Output shaft of a reversible hand drill: it takes torque from three planet gears and carries the chuck. It must stand 5 Nm both ways and 200 N of push. Make 20,000 a year.

Zero is the back face of its bearings, two 6201 (12 mm bore, inner rings 18.4 outside), which lie side by side in front of it.

Behind zero: three hardened pins, 4 × 14 mm, on an 8.25 mm radius, must be held with their ends 14.5 mm back. The planets start at 6.2, the pinion at 6.5, and the ring gear's teeth leave 28 mm.

In front: a hexagon spacer from 20 to 24.5 must turn with the spindle, driven by two flats 10.1 mm apart in its 12.1 mm hole. The chuck seats on it, with a 3/8-24 UNF thread 14 mm deep, whose first 1.7 mm are bored out to 9.8 mm to clear the run-out of the shaft's thread. A left-hand M5 screw through the chuck reaches back from 46.5 to 26.5 and must find thread in the shaft's end.

Flange, journal and thread step down in order, which suits a cold forging in 42CrMo4, turned afterwards. The journal is hardened and ground; the threads stay soft so that they don't crack.

The flange is 25 mm across and 5.5 thick. It clears the ring gear and holds each pin over that length in a reamed hole of 3.97 mm. At 5 Nm each pin carries 202 N. A 17 mm step, 0.5 mm high, touches only the bearing's inner ring.

The 12 mm journal is 24 mm long, half a millimetre short of the spacer's front, so the chuck clamps spacer and bearings and not the shaft's own shoulder. Two flats, 10 mm across, key the spacer.

The UNF end is 13 mm long. It is tapped left-hand M5, 12 mm deep, so that reverse running tightens the screw against the chuck. Between that hole and the outer thread's root 1.6 mm of wall remains, which sees about 54 MPa at 5 Nm.

CAD program (FreeCAD, mm):

```python
"""Spindle. x = 0 is the shoulder behind its bearings."""

import math

import FreeCAD as App
import Part
from FreeCAD import Vector

LARGE = (12, 18.4, 32, 10)
MODULE = 0.5
SUN = 8
PLANET = 25
PLANETS = 3
ORBIT = MODULE * (SUN + PLANET) / 2
PIN_D = 4
FLANGE_D = 25
FLANGE_L = 6
JOURNAL_L = 24
SPINDLE_L = 37
SPINDLE_AF = 10
SPINDLE_FLAT_L = 4.3
MOUNT_D = 9.525
PIN_HOLE = PIN_D - 0.03
LOCK_D = 5
LOCK_PITCH = 0.8
LOCK_DEPTH = 12


def rod(outline):
    """The solid inside an open outline of (x, diameter), about x."""
    points = [Vector(outline[0][0], 0, 0)] + [Vector(x, d / 2, 0) for x, d in outline]
    if outline[-1][1]:
        points.append(Vector(outline[-1][0], 0, 0))
    face = Part.Face(Part.makePolygon(points + [points[0]]))
    return face.revolve(Vector(0, 0, 0), Vector(1, 0, 0), 360)


def spindle_outline():
    j = LARGE[0] + 0.006
    return [(-SPINDLE_L, MOUNT_D - 1.6), (-SPINDLE_L + 0.8, MOUNT_D), (-JOURNAL_L, MOUNT_D), (-JOURNAL_L, j - 0.8), (-JOURNAL_L + 0.4, j), (0, j), (0, 17), (0.5, 17), (0.5, FLANGE_D), (FLANGE_L, FLANGE_D)]


pin_holes = []
for i in range(PLANETS):
    a = 2 * math.pi * i / PLANETS
    centre = Vector(0, ORBIT * math.cos(a), ORBIT * math.sin(a))
    pin_holes.append(Part.makeCylinder(PIN_HOLE / 2, FLANGE_L, centre, Vector(1, 0, 0)))

flats = [
    Part.makeBox(SPINDLE_FLAT_L, 2, LARGE[0], Vector(-JOURNAL_L, y, -LARGE[0] / 2))
    for y in (-SPINDLE_AF / 2 - 2, SPINDLE_AF / 2)
]

# the lock screw's thread, and its tapping drill ending in a point
drill_d = LOCK_D - LOCK_PITCH
drill_end = LOCK_DEPTH + 3 - SPINDLE_L
lock_hole = rod([
    (-SPINDLE_L, LOCK_D),
    (LOCK_DEPTH - SPINDLE_L, LOCK_D),
    (LOCK_DEPTH - SPINDLE_L, drill_d),
    (drill_end, drill_d),
    (drill_end + 0.3 * drill_d, 0),
])

result = rod(spindle_outline()).cut(pin_holes + flats + [lock_hole]).removeSplitter()
Part.show(result)
```
